Rain that gets past a mower's lid must not reach the key board. The board lies in an open-topped tray, and a plastic console is screwed down over it. Your part seals the tray's rim to the console's flat underside, which stops 1.4 above the rim.

Seen from above, with the datum at the middle of the rim's front outer edge: the rim's outline is 99.2 wide from y 0 to 116.2, then 41.2 wide to y 143.2, with corners rounded 2. The rim is 2.5 wide. Ribs under the console end 1.4 ahead of the front edge and 2 beside the narrow part, so stay inside those. On the inside, ribs and screw bosses come as near as 4.6 to the outline.

The console is taken off for repairs and has to seal again. It is light and held by six small screws, so the squeeze must be gentle. 10,000 a year.

A gentle squeeze and a gap of 1.4 call for soft closed-cell foam. At 2 mm thick it is pressed by 30 %, enough to follow a moulded rim without bowing the console.

The gasket is one closed ring, cut with a steel-rule die from self-adhesive sheet, so there is no joint to leak. It sticks to the console's underside and comes away with it at a repair.

The strip is 4 wide on a rim of 2.5. It overhangs by about 0.7 on each side, so the rim still meets foam when the ring is stuck on slightly askew. Outside, it measures 100.6 × 144.6, which leaves 0.7 to the ribs in front and 1.3 beside the narrow part. Its corners are rounded 2, like the rim's.

The model, in build123d:

```python
"""Console gasket. The datum, the middle of the rim's front outer edge, lies at x = 0, y = -26.6; the face that sticks to the console is the upper one, at z = 2."""

from build123d import *

GASKET_T = 2
GASKET_W = 4
TRAY_OUT = 4.6
TRAY_WALL = 2.6
TRAY_CORNER_R = 2
KEY_OUTLINE = [(16, 112), (16, 85), (45, 85), (45, -22)]


def outline(half):
    """A closed outline from the corners of its left half."""
    return [*half, *((-x, y) for x, y in reversed(half) if x)]


def tray_corners(inset):
    """Of the tray round the key board."""
    out = TRAY_OUT - inset
    return outline([(x + out, y + (out if y > 0 else -out)) for x, y in KEY_OUTLINE])[::-1]


def tray_plan(inset):
    with BuildSketch() as plan:
        Polygon(*tray_corners(inset), align=None)
        fillet(plan.vertices(), TRAY_CORNER_R)
    return plan.sketch


def gasket_insets():
    """Of the console gasket's outer and inner edge, from the tray's outside."""
    return (TRAY_WALL - GASKET_W) / 2, (TRAY_WALL + GASKET_W) / 2


outside, inside = gasket_insets()
with BuildPart() as gasket:
    with BuildSketch():
        add(tray_plan(outside))
        add(tray_plan(inside), mode=Mode.SUBTRACT)
    extrude(amount=GASKET_T)

result = gasket.part
```
